- A coil spring and a tension rod hold a jaw crusher's moving jaw back against its toggle. The spring stands on a steel bracket, and the rod passes through the bracket and the spring. This part centres the spring and guides the rod.
- Datum: the bracket face on which the spring stands.
- Bracket: 25 mm thick. Its window is 80 x 100 mm with 12 mm corners, because the rod's eye has to pass through it.
- Spring: 170 mm inside. It presses on the bracket with 47 kN, beside this part, and pulls the rod with as much.
- Rod: 48 mm in diameter. It slides about 16 mm each turn at 221 rpm, and tilts up to about 5.6° from square.
- There is no way to grease it, and stone dust gets in.
- 24 a year.

The rod slides and tilts at every turn without grease, so it should run on a material that needs none rather than on the edge of a steel window. Cast nylon needs none, but the load is too high for it alone. The spring stands directly on the bracket, yet the rod pulls with the same 47 kN at up to 5.6° from square, which is up to 47 x sin 5.6° = 4.6 kN sideways. That acts at the spring's far end, 510 mm beyond the bush, and the rod's pin is 810 mm away on the other side, so the bush takes up to 4.6 x (810 + 510) / 810 = 7.5 kN. A plain nylon bush has to widen both ways from a land of about 8 mm, to let the rod tilt. On 48 x 8 mm that is 19.5 N/mm². At a mean speed of 2 x 16 x 221 / 60 = 118 mm/s it makes 2.3 N/mm² x m/s, and cast nylon stands only about 0.1 dry: such a bush would overheat and wear out early.

Sintered bronze with graphite stands about 1.5 dry, so a change of material alone isn't enough. Besides, a tilted rod bears on an edge of the 8 mm, not on all of it. So the rod runs in a separate sleeve of that bronze, which swings with it: 40 mm long, with a bore of 48.2 mm and a ball-shaped outside of 70 mm, in a socket in the nylon. On 48 x 40 mm the rod then makes 3.9 N/mm² x 0.118 m/s = 0.46. The rod's designer is asked for a bare, ground surface from 640 to 940 mm from its pin, where the sleeve runs: the pin is 810 mm from the bracket at the crusher's narrowest setting, but only about 665 mm at the widest.

The ball's middle lies 10 mm above the bracket's face. To let the ball in, a slot of 71.4 x 41 mm runs down to there: the sleeve goes in on its side and is turned upright, and the rod then keeps it from turning back. Nylon split across the ball's middle would let it in too, but only the screws would hold the upper half against the side force. The slot lies across the way in which the rod tilts, and leaves about 2350 of the 2640 mm² on which the ball presses sideways. The ball rocks about 4° each turn, at 18 mm/s under 3.2 N/mm², and that 0.06 the nylon stands.

Beyond the socket the nylon is bored to 56 mm, clear of the rod. The foot's end is 30 mm from the ball's middle, and at 5.6° the rod reaches 24 / cos 5.6° + 30 x tan 5.6° = 27.1 mm from the axis there, which leaves 0.9 mm. A straight bore of 49 mm through the whole 50 mm would jam at little more than 1°.

A foot of 79 x 99 mm drops into the window, which keeps the bush from shifting sideways or turning. It is 20 mm deep, so it stays inside the 25 mm plate. Above it, a round spigot of 164 mm covers the window's corners and leaves 3 mm to the spring all round. Its top half tapers, to lead the spring on.

The window alone doesn't hold the bush down. The spring doesn't touch it, and without screws the sliding rod can drag it up to 16 mm out, which leaves only 4 mm of the foot in the plate. So two M10 x 30 cap screws hold it, 60 mm either side of the rod's axis across the window's 80 mm width, with the heads sunk in the spigot on washers.

The rod drags with about 0.15 x 7.5 = 1.1 kN. The side force also tips the bush, as it acts 10 mm above the bracket's face and the window holds the foot about 10 mm below it. The rim is 82 mm from the screws, so that adds 7.5 x 20 / 82 = 1.8 kN. Each screw takes half of the 2.9 kN, about 1.5 kN, which is 7 N/mm² under a 20 mm washer. The 16 mm washers of M8 screws would make 11, and damp nylon creeps under that. The screws are tightened to only 4 N m, about 2 kN each, and set with thread-locker. The bracket's designer is asked for two holes tapped M10 through the plate to match.

The bush is turned and bored from rod, and the foot and the slot are milled.

The model, in build123d, is the nylon bush; the bronze sleeve is a piece of its own:

```python
"""Rod bush. Centres the spring on the hanger and lets the rod rock in it"""

from build123d import *

ROD_D = 48
SPRING_D = 250
SPRING_WIRE = 40
HANGER_T = 25
SLEEVE_BALL, SLEEVE_LONG, SLEEVE_Z = 70, 40, 10  # the bronze sleeve round the rod, and the height of its ball's middle
SCREW_X = 60  # cap screws M10 x 30 into the hanger
Z = Vector(0, 0, 1)
CUT = Mode.SUBTRACT


def outline(*corners, r=0):
    """A closed sketch through corners (x, y) or (x, y, radius); r rounds those that name no radius."""
    with BuildSketch(mode=Mode.PRIVATE) as flat:
        Polygon(*[corner[:2] for corner in corners], align=None)
        for corner in corners:
            if radius := corner[2] if len(corner) > 2 else r:
                fillet(flat.vertices().sort_by_distance((*corner[:2], 0))[0], radius)
    return flat.sketch


def oblong(x0, y0, x1, y1, r=0):
    return outline((x0, y0), (x1, y0), (x1, y1), (x0, y1), r=r)


def turned(*corners, mode=Mode.ADD):
    """Revolves a half section of (radius, z) about z."""
    revolve(Plane.XZ * outline(*corners), Axis.Z, mode=mode)


room, socket, spigot = ROD_D / 2 + 4, SLEEVE_BALL / 2 + 0.2, SPRING_D / 2 - SPRING_WIRE - 3
with BuildPart() as bush:
    extrude(oblong(-39.5, -49.5, 39.5, 49.5, 12), amount=HANGER_T - 5, dir=-Z)
    turned((0, 0), (spigot, 0), (spigot, 15), (spigot - 6, 30), (0, 30))
    turned((0, 5 - HANGER_T), (room, 5 - HANGER_T), (room, 30), (0, 30), mode=CUT)
    with Locations((0, 0, SLEEVE_Z)):
        Sphere(socket, mode=CUT)
    slot = oblong(-socket - 0.5, -SLEEVE_LONG / 2 - 0.5, socket + 0.5, SLEEVE_LONG / 2 + 0.5, 8)  # the sleeve goes in on its side
    extrude(Pos(0, 0, SLEEVE_Z) * slot, amount=30 - SLEEVE_Z, dir=Z, mode=CUT)
    with Locations((-SCREW_X, 0, 30), (SCREW_X, 0, 30)):
        CounterBoreHole(5.5, 11, 15)

result = bush.part
```
